The 12 V supply of a kiosk can only be screwed from underneath, yet a technician must be able to lift it out from above. It measures 99 by 82 by 30 mm and weighs 230 g. From the centre of its base, its M3 threads are at ±37 mm along and ±31 mm across, and no screw may enter more than 2 mm. The steel tray below has 9 mm holes under those four threads and M4 nuts at ±20 mm along, 48 mm across. Design the piece between them, for 100 kiosks a year.

The supply is fixed to a plate of its own on the bench, and the plate is then held from above. Galvanised sheet, 1.9 mm thick, is laser-cut flat; it needs no bend and no paint.

The plate is as long as the supply, 99 mm, and 14 mm wider on one side. That tail carries two 4.5 mm holes over the tray's nuts, so two screws beside the supply release both together.

Four 3.4 mm holes match the supply's threads. An M3 x 4 screw with a 0.5 mm washer enters 4 - 0.5 - 1.9 = 1.6 mm, inside the 2 mm limit. The heads hang below the plate into the tray's 9 mm holes, so the plate lies flat, and they keep its free side from drifting.

CAD program (CadQuery, mm):

```python
"""Supply plate. The supply is screwed to it from below, and both lift off the tray after two screws."""

import cadquery as cq

SIDES = (-1, 1)
CLEAR = {3: 3.4, 4: 4.5, 5: 5.5, 8: 9}
PLATE_R = 4
TRAY_T = 1.9
SUPPLY = (99, 82, 30)
SUPPLY_AT = (-66, -15)
SUPPLY_HOLES = (74, 62)
SUPPLY_TAIL = 14
SUPPLY_FIX_X = 20
SUPPLY_SPOTS = [(SUPPLY_AT[0] + s * SUPPLY_HOLES[0] / 2, SUPPLY_AT[1] + t * SUPPLY_HOLES[1] / 2) for s in SIDES for t in SIDES]
SUPPLY_FIXINGS = [(SUPPLY_AT[0] + s * SUPPLY_FIX_X, SUPPLY_AT[1] + (SUPPLY[1] + SUPPLY_TAIL) / 2) for s in SIDES]

part = (
    cq.Workplane("XY")
    .center(0, SUPPLY_TAIL / 2)
    .rect(SUPPLY[0], SUPPLY[1] + SUPPLY_TAIL)
    .extrude(TRAY_T)
    .edges("|Z")
    .fillet(PLATE_R)
)
for spots, d in ((SUPPLY_SPOTS, CLEAR[3]), (SUPPLY_FIXINGS, CLEAR[4])):
    part = (
        part.faces(">Z")
        .workplane(origin=(0, 0, TRAY_T))
        .pushPoints([(x - SUPPLY_AT[0], y - SUPPLY_AT[1]) for x, y in spots])
        .hole(d)
    )

result = part
```
